Water, air and the tool's power cable reach the robot at floor level in front of its base. This plate holds their connections.

Datum: midway between two M8 threads, 200 apart, on the base's flat sill; x to the right as you face the robot, y toward you. The sill ends at y 22, and the floor is 130 below. A sheet-metal connection frame stands across the sill, with its front at y −23.

- Water unions at (−45, 200) and (50, 295), air filter at (70, 160). All have M16×1.5 studs and stand upright, with supply elbows below.
- A power socket housing with a foot of 57 × 144 and four M4 screws at 45 × 132, long side level. Its centre is at (−37, 267), 58 below the sill, facing 45° between left and you.

Allow 200 N downward at the outer edge from hoses and plug. Wet floor, 150 a year.

The unions need a level face and the socket an upright one, so I fold both from one sheet of S235 instead of adding a bracket. The slanting front edge gives the socket its 45°, and a skirt bent down from it ends 105 below the plate, 25 above the floor.

The plate hangs out 353 mm beyond the sill. There it is about 260 wide; at 5 mm that makes 1,083 mm³, and 200 N gives 71 N·m, or 65 MPa. Five millimetres also takes the socket's M4 threads directly.

Toward the outer union the outline narrows, which saves sheet where the bending moment fades. The studs pass through 17.5 holes and are clamped by lock nuts. Laser-cut, bent once, tapped and powder-coated, it needs no welding that would have to be sealed against the wet floor.

The part in build123d (millimetres):

```python
"""Media plate.

The origin lies on the robot's vertical turning axis, level with the sill: x to the right as you face the robot, y away from you, z up.
The brief's datum is at (-25, -585) here, and its y runs the other way. Some sizes and folds below belong to the robot's other sheet pieces.
"""

import math
from collections import namedtuple
from build123d import *

Bolts = namedtuple("Bolts", "d points grip length")


def polar(r, angle, x=0, y=0):
    return x + r * math.cos(math.radians(angle)), y + r * math.sin(math.radians(angle))


def grid(w, h, x=0, y=0):
    return list(dict.fromkeys((x + i * w / 2, y + j * h / 2) for i, j in ((-1, -1), (1, -1), (1, 1), (-1, 1))))


NOTCH_DEPTH = 2
STOCK = 3
LEAD_IN = 0.5
PITCH = {3: 0.5, 4: 0.7, 5: 0.8, 6: 1, 8: 1.25, 10: 1.5, 12: 1.75, 16: 2, 20: 2.5, 24: 3}
CLEARANCE = {3: 3.4, 4: 4.5, 5: 5.5, 6: 6.6, 8: 9, 10: 11, 12: 13.5, 16: 17.5, 20: 22, 24: 25}
BAR_SHEET = 10  # the flat brackets of the dress pack
SEAL_LEAD = 4
SEAL_LEAD_ANGLE = 20
FRAME_W = 430
FRAME_H = 256
FRAME_DEPTH = 82
FRAME_SHEET = 4
BOX_W = 136
BOX_H = 200
BOX_DEPTH = 90
BOX_SHEET = 2
LID_DEPTH = 24
SURFACE_BOLTS = Bolts(4, grid(45, 132), 4, 10)
MEDIA_OUTLINE, MEDIA_SHEET, MEDIA_SKIRT = [(-136, -566), (-170, -730), (60, -960), (75, -945), (120, -566)], 5, 100
MEDIA_BOLTS = Bolts(8, grid(200, 0, -25, -585), MEDIA_SHEET, 20)
MEDIA_UNIONS, MEDIA_FILTER = [(-70, -785), (25, -880)], (45, -745)
WINDOW = [(-212, 455), (120, 455), (48, 768), (-232, 718)]  # as seen from behind
HARNESS_AT = (70, -335)
HARNESS_BOLTS = Bolts(10, grid(0, 70, *HARNESS_AT), 5, 25)
BRACKET_SHEET = 8
CLAMP_BOLTS = Bolts(8, grid(0, 140), 12, 20)
COLUMN_CLAMPS = [(65, -567, -20), (265, -640, -20)]  # x, y and heading on their bracket
LINK_CLAMPS = [(75, 465, 162), (-335, 600, 162)]
ARM_CLAMPS = [(-295, 296, 58), (-45, 466, 0)]
HOLDER_REACH, HOLDER_LEG = 370, 110
ADD, CUT = Mode.ADD, Mode.SUBTRACT
WAYS = {"+X": (1, 0, 0), "-X": (-1, 0, 0), "+Y": (0, 1, 0), "-Y": (0, -1, 0), "+Z": (0, 0, 1), "-Z": (0, 0, -1)}
Facing = namedtuple("Facing", "plane circles open stock", defaults=(0, STOCK))
Seat = namedtuple("Seat", "plane d depth open", defaults=(0,))
Holes = namedtuple("Holes", "plane points d depth tap tap_depth pitch ream flat", defaults=(0, 0, 0, False, False))
Spigot = namedtuple("Spigot", "plane d depth")
Groove = namedtuple("Groove", "plane d start width")
SealLead = namedtuple("SealLead", "plane d")
Notch = namedtuple("Notch", "plane length")
Folding = namedtuple("Folding", "corners sheet flanges relief", defaults=(0,))


def face_at(way, x=0, y=0, z=0):
    """A work plane through a point, looking that way."""
    return Plane((x, y, z), (0, 1, 0) if "X" in way else (1, 0, 0), WAYS[way])


def disc(d, x=0, y=0):
    return Face(Wire.make_circle(d / 2, Plane((x, y, 0))))


def outline(points, r=0):
    face = Face(Wire.make_polygon([(x, y, 0) for x, y in points]))
    face = face if face.normal_at().Z > 0 else Face(Wire.make_polygon([(x, y, 0) for x, y in points[::-1]]))
    return face.fillet_2d(r, face.vertices()) if r else face


def hull(circles, grow=0):
    """The face inside a band laid anticlockwise round circles (x, y, r)."""
    circles = [(x, y, r + grow) for x, y, r in circles]
    if len(circles) == 1:
        return disc(2 * circles[0][2], *circles[0][:2])
    pairs = list(zip(circles, circles[1:] + circles[:1]))
    normals = [math.degrees(math.atan2(b[1] - a[1], b[0] - a[0]) - math.acos((a[2] - b[2]) / math.dist(a[:2], b[:2]))) for a, b in pairs]
    edges = []
    for (a, b), before, after in zip(pairs, normals[-1:] + normals, normals):
        arc = [polar(a[2], t, *a[:2]) for t in (before, before + (after - before) % 360 / 2, after)]
        edges += [Edge.make_three_point_arc(*arc), Edge.make_line(arc[2], polar(b[2], after, *b[:2]))]
    return Face(Wire(edges))


def inset(points, by):
    """A convex anticlockwise outline with each side moved inward."""
    ways = [(Vector(b) - Vector(a)).normalized() for a, b in zip(points, points[1:] + points[:1])]
    normals = [Vector(-w.Y, w.X) for w in ways]
    return [tuple(Vector(p) + (m + n) * (by / (1 + m.dot(n))))[:2] for p, m, n in zip(points, normals[-1:] + normals, normals)]


def pad(sketch, plane, height, taper=0, mode=ADD):
    return extrude(plane * sketch, height, dir=plane.z_dir, taper=taper, mode=mode)


def spin(profile, plane=Plane.XY, mode=ADD):
    """Revolves (radius, height) points about the plane's normal."""
    return revolve(plane * (Plane.XZ * outline(profile)), Axis(plane.origin, plane.z_dir), mode=mode)


def tapped(plane, bolts, through=0, pitches=PITCH):
    pitch = pitches[bolts.d]
    thread = math.ceil((through or bolts.length - bolts.grip) + 2 * pitch)
    return Holes(plane, bolts.points, round(bolts.d - pitch, 2), math.ceil(thread + 2 * pitch), bolts.d, thread, pitch)


def machine(*features):
    """Cuts faces, seats and spigots with their lead-in, grooves in seats, notches, and hole patterns."""
    drills = []
    for f in features:
        if isinstance(f, Facing):
            pad(hull(f.circles), f.plane, f.stock + 6, mode=CUT)
        elif isinstance(f, Seat):
            spin([(0, -f.depth), (f.d / 2, -f.depth), (f.d / 2, -LEAD_IN), (f.d / 2 + 2 * LEAD_IN, LEAD_IN), (0, LEAD_IN)], f.plane, CUT)
        elif isinstance(f, Spigot):
            spin([(f.d / 2 + 18, -f.depth), (f.d / 2, -f.depth), (f.d / 2, -LEAD_IN), (f.d / 2 - 2 * LEAD_IN, LEAD_IN), (f.d / 2 + 18, LEAD_IN)], f.plane, CUT)
        elif isinstance(f, Groove):
            pad(disc(f.d), f.plane.offset(f.start), f.width, mode=CUT)
        elif isinstance(f, SealLead):
            spin([(0, 0), (0, -SEAL_LEAD), *seal_cone(f.d)], f.plane, CUT)
        elif isinstance(f, Notch):
            vee = [(0, -NOTCH_DEPTH), (NOTCH_DEPTH + 1, 1), (-NOTCH_DEPTH - 1, 1)]
            pad(outline(vee), Plane(f.plane.origin, f.plane.y_dir, f.plane.x_dir), f.length, mode=CUT)
            spin([*vee[:2], (0, 1)], f.plane, CUT)
        else:
            wall = [(f.d / 2, -f.tap_depth), (f.tap / 2, -f.tap_depth), (f.tap / 2, 1)] if f.tap else [(f.d / 2, 1)]
            drill = Solid.revolve(Plane.XZ * outline([(0, 1), (0, -f.depth), (f.d / 2, -f.depth), *wall]), 360, Axis.Z)
            drills += [f.plane.location * Pos(x, y) * drill for x, y in f.points]
    if drills:
        add(drills, mode=CUT)


def seal_cone(d):
    """(radius, height) from the bore out to its mouth."""
    return [(d / 2, -SEAL_LEAD), (d / 2 + SEAL_LEAD * math.tan(math.radians(SEAL_LEAD_ANGLE)), 0)]


def pierce(points, d, plane=Plane.XY, depth=100):
    add([plane.location * Pos(x, y) * Solid.make_cylinder(d / 2, depth) for x, y in points], mode=CUT)


def flange_plane(folding, side):
    """At the start of a side: x outward, y up, z back along the side; and the side's length."""
    a, b = Vector(folding.corners[side]), Vector(folding.corners[(side + 1) % len(folding.corners)])
    along = (b - a).normalized()
    relief = folding.relief * (side % 2)
    return Plane(a + along * relief, (along.Y, -along.X, 0), -along), (b - a).length - 2 * relief


def fold(folding):
    """A flat with square flanges (side, straight length; up if positive), bent on one thickness, or on one and a half from 6 mm up."""
    t = folding.sheet
    pad(outline(folding.corners), Plane.XY, t)
    for side, length in folding.flanges:
        plane, span = flange_plane(folding, side)
        r, way = bend_radius(t), math.copysign(1, length)
        centre = t + r if length > 0 else -r
        arcs = [[polar(radius, way * a, 0, centre) for a in (-90, -45, 0)] for radius in (r, r + t)]
        leg = [arcs[0][2], (r, centre + length), (r + t, centre + length), arcs[1][2]]
        edges = [Edge.make_three_point_arc(*arc) for arc in arcs] + [Edge.make_line(p, q) for p, q in [*zip(leg, leg[1:]), (arcs[0][0], arcs[1][0])]]
        pad(Face(Wire(edges)), plane.offset(t - span), span - 2 * t)


def bend_radius(sheet):
    return sheet if sheet < 6 else 1.5 * sheet


def tray(corners, sheet, depth, relief=0):
    return Folding(inset(corners, 2 * sheet), sheet, [(side, depth - 2 * sheet) for side in (0, 2, 1, 3)], relief)


FOLDED = {
    "frame": tray(grid(FRAME_W, FRAME_H), FRAME_SHEET, FRAME_DEPTH),
    "box": Folding(grid(BOX_W - 4 * BOX_SHEET, BOX_H), BOX_SHEET, [(side, BOX_DEPTH - 2 * BOX_SHEET) for side in (1, 3)], -BOX_SHEET),
    "lid": tray(grid(BOX_W + 4 * BOX_SHEET + 2, BOX_H + 4 * BOX_SHEET + 2), BOX_SHEET, LID_DEPTH),  # its flat covers the box's whole rim
    "column box": tray(inset(WINDOW, 5), BOX_SHEET, 120, 30),  # open corners clear the punch
    "media plate": Folding(MEDIA_OUTLINE, MEDIA_SHEET, [(1, -MEDIA_SKIRT)]),
    "harness bracket": Folding(grid(64, 156), HARNESS_BOLTS.grip, [(1, 145)]),
    "hose holder": Folding([(0, -40), (HOLDER_REACH - 90, -40), (HOLDER_REACH - 45, -92), (HOLDER_REACH, -92), (HOLDER_REACH, 92), (HOLDER_REACH - 45, 92), (HOLDER_REACH - 90, 40), (0, 40)],
                           BRACKET_SHEET, [(3, HOLDER_LEG)]),
}
SKIRT, SKIRT_LENGTH = flange_plane(FOLDED["media plate"], 1)
MEDIA_SOCKET = SKIRT.location * face_at("+X", 2 * MEDIA_SHEET, -58, -SKIRT_LENGTH / 2).location
HOLDER_CLAMP = face_at("+X", HOLDER_REACH + BRACKET_SHEET + bend_radius(BRACKET_SHEET), 0, HOLDER_LEG - 10).location * Rot(0, 0, 90)


def sheet_threads(name):
    """The tapped holes of each sheet piece."""
    through = lambda place, bolts, t: tapped(Plane(place), bolts, t)
    clamps = lambda spots: [through(Pos(x, y, BAR_SHEET) * Rot(0, 0, a), CLAMP_BOLTS, BAR_SHEET) for x, y, a in spots]
    return {
        "media plate": [through(MEDIA_SOCKET, SURFACE_BOLTS, MEDIA_SHEET)],
        "hose holder": [through(HOLDER_CLAMP, CLAMP_BOLTS, BRACKET_SHEET)],
        "column bracket": clamps(COLUMN_CLAMPS), "link bracket": clamps(LINK_CLAMPS), "forearm bracket": clamps(ARM_CLAMPS),
    }[name]


with BuildPart() as plate:
    fold(FOLDED["media plate"])
    pierce(MEDIA_BOLTS.points, CLEARANCE[8])
    pierce([*MEDIA_UNIONS, MEDIA_FILTER], CLEARANCE[16])
    machine(*sheet_threads("media plate"))

result = plate.part
```
